Under the front of a survey drone's lower deck hangs a forward-looking mapping camera. This housing carries and protects it, and holds a pilot camera's bracket below.

Datum: centreline, x right, y aft, z = 0 at the deck's underside, mm.

- Deck: 3.4 mm holes at (±24, −168) and (±24, −134). A screw head stands under the deck at (0, −175).
- Mapping camera: 210 g, body 56 × 30 × 56, centred at (0, −144, −35). M3 threads in its base at (±22, −144). The lens is 52 across and reaches y = −181.
- Camera leads leave to the rear.
- Bracket: M3 screws from below at (±5.5, −170); with its camera it weighs under 50 g.
- Landing shocks of 2 g, wet grass, dust.
- 100 a year, no mould.

Holding a quarter of a kilogram at 2 g is only about 5 N, so a 1.5 mm wall is enough. Powder printing in PA12 makes the box, beds and bosses in one piece without a mould.

The box is 74 × 55 × 71 mm and open behind. The camera slides in from there, and its leads leave the same way. In front, a 57 mm ring stands 2.5 mm proud round a 52.8 mm opening and guards the lens.

Two beds hold the camera 8 mm above the box's underside, with screws from below. A boss of the same height takes the bracket's two threaded inserts.

Four bosses under the roof hold the inserts for the deck screws. They are 6.7 mm deep, which leaves 0.3 mm over the camera. An 8 mm hole in the roof clears the deck's screw head.

The model, in build123d:

```python
"""Nose box. Built where it hangs in the aircraft, with the deck's underside at z = 420, not 0; it is open behind."""

from math import radians, sin, tan
from build123d import *

LOW = (Align.CENTER, Align.CENTER, Align.MIN)
HIGH = (Align.CENTER, Align.CENTER, Align.MAX)
SIDES = (-1, 1)
CLEAR = {2: 2.4, 3: 3.4, 4: 4.5, 6: 6.6}
INSERT_D = 4
INSERT_DEPTH = 6.5
ARM_Z = 447
PLATE = 2.5
FRAME_GAP = 49
DECK_Z = ARM_Z - FRAME_GAP / 2  # upper face of the bottom plate
BELLY_Z = DECK_Z - PLATE
FRONT_COLUMNS = [(-75, -181), (0, -175), (75, -181)]
BOSS_D = 8.5
WALL = 1.5
NOSE, NOSE_Y, NOSE_R = (74, 55, 71), -180, 6
NOSE_Z = BELLY_Z - NOSE[2]
NOSE_SCREWS = [(x * 24, y) for x in SIDES for y in (-168, -134)]
LENS_Z, LENS_D, BEZEL_D = 385, 52, 57
CAMERA, CAMERA_Y, CAMERA_BED, BRACKET_BOSS, NOSE_BOSS_H = (56, 30, 56), -144, (8, 22), (20, 9), 6.7
CAMERA_SCREWS = [(-22, CAMERA_Y), (22, CAMERA_Y)]
BRACKET_Y = -170
BRACKET_SCREWS = [(-5.5, BRACKET_Y), (5.5, BRACKET_Y)]


def outline(*corners):
    """A face through corners (x, y, radius)."""
    with BuildSketch() as face:
        with BuildLine():
            ends = []
            for before, (x, y, radius), after in zip(corners[-1:] + corners, corners, corners[1:] + corners):
                tip = Vector(x, y)
                back, ahead = (Vector(before[:2]) - tip).normalized(), (Vector(after[:2]) - tip).normalized()
                half = radians(back.get_angle(ahead)) / 2
                ends.append((tip + back * radius / tan(half), tip + ahead * radius / tan(half)))
                if radius:
                    ThreePointArc(ends[-1][0], tip + (back + ahead).normalized() * (radius / sin(half) - radius), ends[-1][1])
            for (_, start), (end, _) in zip(ends, ends[1:] + ends):
                Line(start, end)
        make_face()
    return face.sketch


def both_sides(half):
    """The corners of a whole outline, from those right of the y axis."""
    return [*half, *[(-x, y, r) for x, y, r in reversed(half) if x]]


width, length, height = NOSE
with BuildPart() as box:
    extrude(Plane.XY.offset(NOSE_Z) * outline(*both_sides([(width / 2, NOSE_Y, NOSE_R), (width / 2, NOSE_Y + length, 0)])), height)
    with BuildSketch(Plane.XZ.offset(-NOSE_Y)):
        with Locations((0, LENS_Z)):
            Circle(BEZEL_D / 2)
    extrude(amount=2.5)
    fillet(box.faces().sort_by(Axis.Y)[0].edges(), 1)
    extrude(Plane.XY.offset(NOSE_Z + WALL) * outline(*both_sides([(width / 2 - WALL, NOSE_Y + WALL, NOSE_R - WALL), (width / 2 - WALL, NOSE_Y + length, 0)])), height - 2 * WALL, mode=Mode.SUBTRACT)
    with BuildSketch(Plane.XY.offset(NOSE_Z)):  # the camera's beds and the bosses for the inserts
        with Locations(*CAMERA_SCREWS):
            RectangleRounded(*CAMERA_BED, 3)
        with Locations((0, BRACKET_Y)):
            SlotOverall(*BRACKET_BOSS)
    extrude(amount=LENS_Z - CAMERA[2] / 2 - NOSE_Z)
    with Locations((0, 0, BELLY_Z)), Locations(*NOSE_SCREWS):
        Cylinder(BOSS_D / 2, NOSE_BOSS_H, align=HIGH)
    with Locations(Pos(0, NOSE_Y, LENS_Z) * Rot(90, 0, 0)):
        Cylinder(LENS_D / 2 + 0.4, 12, mode=Mode.SUBTRACT)
    with Locations((0, 0, BELLY_Z)):
        with Locations(*NOSE_SCREWS):
            Cylinder(INSERT_D / 2, INSERT_DEPTH + 1, align=HIGH, mode=Mode.SUBTRACT)
        with Locations((0, FRONT_COLUMNS[1][1] + 1)):  # clears a frame screw
            Cylinder(4, WALL + 1, align=HIGH, mode=Mode.SUBTRACT)
    with Locations((0, 0, NOSE_Z)):
        with Locations(*BRACKET_SCREWS):
            Cylinder(INSERT_D / 2, INSERT_DEPTH, align=LOW, mode=Mode.SUBTRACT)
        with Locations(*CAMERA_SCREWS):
            Cylinder(CLEAR[3] / 2, 10, align=LOW, mode=Mode.SUBTRACT)

result = box.part
```
